Walls and roof for a bench machine's control cabinet: 220 wide, 120 deep, 272 high, open front and back. A front panel and nut rails are welded in, then all is painted. Datum: front right foot; places are (y back, z up), in mm.

- Base: M4 screws from below, 11 in from each side, y 22 and 66. Earth stud beside them.
- Right wall: mains inlet 28 x 47 at (95, 42.5), gripping 1.5 mm at most; pedal socket M16 (49, 43); 280 g motor driver, M3 at y 67 and 88, z 80 and 189; spare 22 mm knockout (46, 211), with 2 mm pilot holes (21, 211), (71, 211); spare M3 holes (33, 247), (63, 247).
- Left wall: air union 8 mm (42, 208); air elbow 16 (76, 244); filter bracket M5 (23.5, 246), (60.5, 246); grommets 12 at (98, 93), (73, 78); M4 nuts for valves, clip and cover at (90, 16), (90, 40), (99, 135), (54, 78.5).

Hands touch its edges. 300 yearly.

One strip of steel DC01 makes both walls, the roof and two inward feet, so there is no corner seam to weld or grind. It is laser-cut and bent, which suits 300 a year because a new hole costs only a change of program.

The sheet is 1.2 mm thick. With paint it stays below the 1.5 mm that the inlet can grip. The inside bend radius equals the thickness.

The roof meets the walls in bevels, 24 mm wide and 12 mm high. The feet are 18 mm wide and carry pressed M4 nuts, so the cabinet is screwed down from under the plate. The left wall has holes for the same kind of nut, as its fittings are mounted from outside.

All wall openings are cut in the flat. The knockout is a ring slit held by two 4 mm bridges. Cut edges, apart from round holes, are broken by 0.3 mm for hands and paint. The inlet's opening stays square, so that its barbs catch.

CAD program (FreeCAD, mm):

```python
"""Cabinet shell."""

import math

import FreeCAD as App
import Part
from FreeCAD import Vector

UP = Vector(0, 0, 1)
REAR = Vector(0, 1, 0)
SIDES = (-1, 1)
CLEARANCE = {3: 3.4, 4: 4.5, 5: 5.5, 6: 6.6}
CLINCH = {3: (4.2, 6.3, 1.5), 4: (5.4, 7.9, 2)}  # hole, body, height
EDGE_BREAK = 0.3  # brushed onto the cut edges of sheet that is too large to tumble


def beside_wall(corners, wall, share, out):
    """The point at a share of a cover's wall, and so far outside it."""
    a, b = Vector(*corners[wall]), Vector(*corners[(wall + 1) % len(corners)])
    point = a + (b - a) * share + (b - a).normalize().cross(UP) * out
    return point.x, point.y


COVER_T = 1
COVER_FLANGE = 12
SOLENOID_COVER_H = 104
SOLENOID_COVER_Y = (61, 119)  # behind the filter, whose drain and bowl hang free over the plate
SOLENOID_COVER = [(SOLENOID_COVER_Y[k], z) for k, z in ((0, 2 * COVER_T), (1, 2 * COVER_T), (1, SOLENOID_COVER_H), (0, SOLENOID_COVER_H))]
SOLENOID_COVER_FLANGES = {3: (0.25,)}  # a lip on the cabinet's wall
HOSE_NOTCH = (-228, 85)
GROMMET_HOLE = 12


def cover_screws(corners, flanges):
    return [beside_wall(corners, wall, share, COVER_FLANGE - 5) for wall, shares in flanges.items() for share in shares]


SHEET_T = 1.2
CABINET_W = 220
CABINET_D = 120
CABINET_H = 272
BEVEL_W = 24
BEVEL_H = 12
CABINET_FOOT = 18
FOOT_NUTS = [(x, y) for x in (-CABINET_W + 11, -11) for y in (22, 66)]
PANEL_PLAY = 0.4  # round the threads of panel parts, for the cut and the paint
INLET, PEDAL_SOCKET = (95, 42.5), (49, 43)  # places on the walls are y and height over the plate
INLET_CUTOUT = (28, 47)  # for a snap-in IEC 60320 C14 inlet
DRIVER, DRIVER_HOLE_PITCH = (77.5, 134.5), (21, 109)
DRIVER_HOLES = [(DRIVER[0] + i * DRIVER_HOLE_PITCH[0] / 2, DRIVER[1] + j * DRIVER_HOLE_PITCH[1] / 2) for i in SIDES
                for j in SIDES]
KNOCKOUT, KNOCKOUT_D, KNOCKOUT_BRIDGE = (46, 211), 22, 4
KNOCKOUT_SLIT = 1.2  # as wide as the sheet is thick
KNOCKOUT_PILOTS = [((KNOCKOUT[0] + side * 25, KNOCKOUT[1]), 2) for side in SIDES]
RIGHT_WALL_HOLES = [(PEDAL_SOCKET, 16 + PANEL_PLAY), *KNOCKOUT_PILOTS,
                    *[(at, CLEARANCE[3]) for at in (*DRIVER_HOLES, (33, 247), (63, 247))]]
FILTER = (42, 208)
BRACKET_SCREWS = [(FILTER[0] + side * 18.5, 246) for side in SIDES]
AIR_OUTLET = (76, 244)
LEAD_GROMMET = (98, 93)
TUBE_GROMMET = (73, 78)
HOSE_CLIP = (HOSE_NOTCH[1], 135)
CLIP_REACH = 14
CLIP_SCREW = (HOSE_CLIP[0] + CLIP_REACH, HOSE_CLIP[1])
COVER_LIP_SCREW = cover_screws(SOLENOID_COVER, SOLENOID_COVER_FLANGES)[0]
SHELL_EARTH = (-11, 104)
EARTH_STUD_D = 4
ISLAND = (sum(SOLENOID_COVER_Y) / 2, 28)
ISLAND_SCREWS = [(ISLAND[0], ISLAND[1] + side * 12) for side in SIDES]
WALL_NUTS = [*ISLAND_SCREWS, CLIP_SCREW, COVER_LIP_SCREW]
LEFT_WALL_HOLES = [(FILTER, 9), (AIR_OUTLET, 16), *[(at, GROMMET_HOLE) for at in (LEAD_GROMMET, TUBE_GROMMET)],
                   *[(at, CLEARANCE[5]) for at in BRACKET_SCREWS], *[(at, CLINCH[4][0]) for at in WALL_NUTS]]

FLOOR = App.Placement()
WALL_TURN = App.Rotation(Vector(1, 1, 1), 120)  # x to y, y to z, z to x
RIGHT_WALL = App.Placement(Vector(0, 0, 0), WALL_TURN)
LEFT_WALL = App.Placement(Vector(-CABINET_W, 0, 0), WALL_TURN)


def pierce(sheet, plane, holes, depth):
    """Round holes in sheet, each (place, diameter)."""
    axis = plane.Rotation.multVec(UP)
    return sheet.cut([Part.makeCylinder(d / 2, 2 * depth, plane.multVec(Vector(at[0], at[1], -depth)), axis)
                      for at, d in holes])


def bent_line(points, radius):
    """Edges of an open line with its corners rounded."""
    edges = []
    start = points[0]
    for before, corner, after in zip(points, points[1:], points[2:]):
        u, v = (before - corner).normalize(), (after - corner).normalize()
        half = u.getAngle(v) / 2
        reach = radius / math.tan(half)
        middle = corner + (u + v).normalize() * (radius / math.sin(half) - radius)
        end = corner + v * reach
        edges.append(Part.LineSegment(start, corner + u * reach).toShape())
        edges.append(Part.Arc(corner + u * reach, middle, end).toShape())
        start = end
    edges.append(Part.LineSegment(start, points[-1]).toShape())
    return edges


def cut_edges(sheet, t):
    """Where the sheet's skins meet its cut faces, but for round holes and the small steps at bends."""
    def on_cut(edge):
        centre = edge.CenterOfMass
        at_end = min(abs(centre.y - y) for y in (0, CABINET_D)) < 1e-4
        at_foot = min(abs(centre.x - x) for x in (-CABINET_FOOT, CABINET_FOOT - CABINET_W)) < 1e-4
        return at_end or at_foot or isinstance(edge.Curve, Part.Circle)

    return [edge for edge in sheet.Edges if len(edge.Vertexes) == 2 and edge.Length > 4 * t and on_cut(edge)]


def inset(corners, margins):
    """A convex outline with each side moved in by its margin."""
    points = [Vector(*c) for c in corners]
    normals = [UP.cross(b - a).normalize() for a, b in zip(points, [*points[1:], points[0]])]
    moved = []
    for k, point in enumerate(points):
        (m, p), (n, q) = (normals[k - 1], margins[k - 1]), (normals[k], margins[k])
        moved.append(point + Vector(p * n.y - q * m.y, q * m.x - p * n.x, 0) * (1 / m.cross(n).z))
    return moved


def cabinet_outline(margin):
    corners = [(-CABINET_W, 0), (0, 0), (0, CABINET_H - BEVEL_H), (-BEVEL_W, CABINET_H), (BEVEL_W - CABINET_W, CABINET_H),
               (-CABINET_W, CABINET_H - BEVEL_H)]
    return [Vector(p.x, 0, p.y) for p in inset(corners, [margin] * len(corners))]


def skin_path(margin):
    """One skin of the sheet, from foot to foot over the roof."""
    left, right, *roof = cabinet_outline(margin)
    return [Vector(-CABINET_FOOT, 0, right.z), right, *roof, left, Vector(CABINET_FOOT - CABINET_W, 0, left.z)]


def knockout_slit(side):
    """The slit above or below the knockout's bridges."""
    y, z = KNOCKOUT
    outer = KNOCKOUT_D / 2
    inner = outer - KNOCKOUT_SLIT
    h = KNOCKOUT_BRIDGE / 2
    x = -2 * SHEET_T
    outer_y, inner_y = math.sqrt(outer ** 2 - h ** 2), math.sqrt(inner ** 2 - h ** 2)
    a, b = Vector(x, y - outer_y, z + side * h), Vector(x, y + outer_y, z + side * h)
    c, d = Vector(x, y + inner_y, z + side * h), Vector(x, y - inner_y, z + side * h)
    outline = Part.Wire([
        Part.Arc(a, Vector(x, y, z + side * outer), b).toShape(),
        Part.LineSegment(b, c).toShape(),
        Part.Arc(c, Vector(x, y, z + side * inner), d).toShape(),
        Part.LineSegment(d, a).toShape(),
    ])
    return Part.Face(outline).extrude(Vector(3 * SHEET_T, 0, 0))


brushed = True

# bent to an inside radius of one thickness
outside, inside = skin_path(0), skin_path(SHEET_T)
section = Part.Wire([
    *bent_line(outside, 2 * SHEET_T),
    Part.LineSegment(outside[-1], inside[-1]).toShape(),
    *bent_line(inside[::-1], SHEET_T),
    Part.LineSegment(inside[0], outside[0]).toShape(),
])
shell = Part.Face(section).extrude(REAR * CABINET_D)

shell = pierce(shell, FLOOR, [(SHELL_EARTH, EARTH_STUD_D), *[(at, CLINCH[4][0]) for at in FOOT_NUTS]], SHEET_T)
shell = pierce(shell, RIGHT_WALL, RIGHT_WALL_HOLES, SHEET_T)
shell = pierce(shell, LEFT_WALL, LEFT_WALL_HOLES, SHEET_T)
shell = shell.cut([knockout_slit(side) for side in SIDES])
if brushed:
    shell = shell.makeChamfer(EDGE_BREAK, cut_edges(shell, SHEET_T))

# its edges stay square, for the inlet's barbs
inlet_corner = Vector(-2 * SHEET_T, INLET[0] - INLET_CUTOUT[0] / 2, INLET[1] - INLET_CUTOUT[1] / 2)
shell = shell.cut(Part.makeBox(3 * SHEET_T, INLET_CUTOUT[0], INLET_CUTOUT[1], inlet_corner))

result = shell
Part.show(result)
```
